- A threaded seat inside a welded aluminium tub, for covers that come off for service. Sixty a year.
- Four per tub sit on the 5 mm side walls, under a 2 mm sheet cover. Two sit on 4 mm cross walls, over a 4 mm belly hatch screwed on from below.
- Screws in both places: three M5 in a row, 60 mm apart, 10 mm from the wall.
- Worst load: the robot grounds on the hatch with half its 2,060 N, so about 500 N presses on each hatch seat.
- The screws are undone often, in dirt and damp, with no access behind for a loose nut.

Both places have the same screw row, so one piece can serve all six. It is 20 × 8 mm 6061 bar, sawn to 160 mm, which leaves 20 mm beyond the end holes. The holes lie on the bar's centre line, and that puts them 10 mm from the wall when the bar's long edge is welded to it.

The three M5 threads go right through. Eight millimetres is 1.6 diameters, enough for aluminium that is unscrewed often, and no blind end packs with dirt. Folding a lip on the wall itself would give only 4 or 5 mm of thread.

Grounding bows the hatch upward, so it presses on the seat's free edge: 500 N × 20 mm = 10 N m at the wall. Over a section 160 long and 8 thick that is 6 MPa in the bar.

The weld can be short stitches, three of 25 mm with a 2 mm throat, but only if they run along both long edges. About 7 mm apart, the two rows then carry the moment as a pull and a push of 1,400 N, or 10 MPa. One row alone would be bent open at 200 MPa, and welded 6061 breaks at about 165. The row on the seat's side must lie flush under the cover, so that edge of the bar needs a 3 mm bevel to hold it. The part as drawn has none; add it before the bar is welded.

CAD program (FreeCAD, mm):

```python
"""Ledge."""

import FreeCAD as App
import Part
from FreeCAD import Vector

LEDGE_L = 160
LEDGE_W = 20
LEDGE_T = 8
LEDGE_HOLES = (-60, 0, 60)
Z = Vector(0, 0, 1)


def holes(shape, points, way, d, depth):
    return shape.cut([Part.makeCylinder(d / 2, depth, Vector(*p), way) for p in points])


def make_ledge():
    ledge = Part.makeBox(LEDGE_L, LEDGE_W, LEDGE_T, Vector(-LEDGE_L / 2, -LEDGE_W / 2, -LEDGE_T))
    return holes(ledge, [(x, 0, 0) for x in LEDGE_HOLES], -Z, 5, LEDGE_T)


result = make_ledge()
Part.show(result)
```
